A counterweight inside a robot's column slides on two upright 20 mm rods, and each rod's foot, tapped M8, hangs over a well in the floor flange through which the weight was fitted. From the rod's axis outward, the well's edge is 30 mm away, two 9 mm holes in the flange 47 mm (16 mm to each side), and the column's wall 67 mm. The part must carry the rod's foot, with its 55 N weight and small side loads; the weight comes down to 30 mm above the flange, and on one side a cable guard crosses the part through a notch 68 mm wide and 24 mm high. It is fitted after the weight; 240 are needed a year.

Since the weight enters through the well, the rod's support has to be a separate bridge, screwed on afterwards. I saw it from 60 x 20 mm flat bar, 86 mm long. It reaches 34 mm over the flange and stops 3 mm short of the column's wall. At 20 mm high and 60 mm wide it passes the guard's notch with 4 mm to spare on each side and above.

The rod stands in a seat 20.5 mm across and 6 mm deep, which takes the side load. An M8 screw from below, through the remaining 14 mm, holds it down. Two M8 threads at the outer end take screws that come up through the flange, so all the heads can be reached from underneath. The bar is drilled, tapped and painted.

The part in CadQuery (millimetres):

```python
"""Guide sill. Carries a guide rod's foot over the flange's well."""

import cadquery as cq

clear = {4: 4.5, 5: 5.5, 6: 6.6, 8: 9, 10: 11, 12: 13.5, 16: 17.5}  # clearance holes, ISO 273
guide_x = 105
guide_d = 20
sill_l, sill_w, sill_t, sill_nose, sill_screw_x, sill_pitch, sill_seat = 86, 60, 20, 22, 152, 32, 6
guide_hole = guide_d + 0.5

sill_taps = [(sill_screw_x - guide_x, s * sill_pitch / 2) for s in (-1, 1)]

result = (
    cq.Workplane("XY")
    .box(sill_l, sill_w, sill_t, centered=(False, True, False))
    .translate((-sill_nose, 0, 0))
    .faces(">Z")
    .workplane(origin=(0, 0, sill_t))
    .cboreHole(clear[8], guide_hole, sill_seat)
    .pushPoints(sill_taps)
    .hole(8)
)
```
